Nine of these stand in a row in each pole of a two-pole circuit breaker, to draw in the arc of a 6 kA short circuit from above and cut it into ten short ones. The row fits between two arc runners 17 mm apart, and the arc comes down a channel 8 mm wide, midway between two fibre cheeks. The cheeks are 17.2 mm apart, 0.8 thick and 11.5 high, and hold each piece in slots of 0.72 x 1.92 mm centred 2.6 and 8.9 mm above their lower edge; gas must pass down between the pieces, and the line uses 3.6 million a year.

Steel is needed because an arc is drawn toward magnetic metal. The sheet is 0.8 mm thick: nine plates take 7.2 of the 17 mm and leave 9.8 mm for ten gaps, about 1 mm each, through which the gas escapes. At about 25 V a gap the row adds some 250 V, which has to be tested.

The upper edge has a V notch, 9 mm wide at its mouth and about 5 mm deep. It is wider than the 8 mm channel, so the whole arc enters it and is drawn toward the middle of the plate. Below the notch the plate is solid.

The body fills the 17.2 mm between the cheeks. Two lugs on each side, 2 mm high and 0.8 long, press into the slots, which are 0.08 mm smaller both ways, and end flush with the cheeks' outer faces.

At 3.6 million a year the plate has to be a plain blank without bends. It is nickel plated.

The model, in CadQuery:

```python
"""Splitter."""

import cadquery as cq

CHUTE_H = 11.5
CHUTE_W = 17.2
SHEET = 0.8
LUGS = (2.6, 8.9)
LUG_W = 2

# Plate with a V notch in its top edge
splitter = (
    cq.Workplane("XY")
    .polyline([
        (-CHUTE_W / 2, 0),
        (CHUTE_W / 2, 0),
        (CHUTE_W / 2, CHUTE_H),
        (4.5, CHUTE_H),
        (0, CHUTE_H / 2),
        (-4.5, CHUTE_H),
        (-CHUTE_W / 2, CHUTE_H),
    ])
    .close()
    .extrude(SHEET / 2, both=True)
)
splitter = splitter.edges("|Z").edges(">>X[2]").fillet(1)
splitter = splitter.edges("|Z").edges(">>X[1] or <<X[1]").fillet(0.8)
splitter = splitter.edges("|Z").edges(">X or <X").fillet(0.4)

# Lugs on both sides
lugs = (
    cq.Workplane("XY")
    .pushPoints([(x, y) for x in (-CHUTE_W / 2, CHUTE_W / 2) for y in LUGS])
    .rect(2 * SHEET, LUG_W)
    .extrude(SHEET / 2, both=True)
)
splitter = splitter.union(lugs)
splitter = splitter.edges("|Z").edges(">X or <X").fillet(0.2)

result = splitter
```
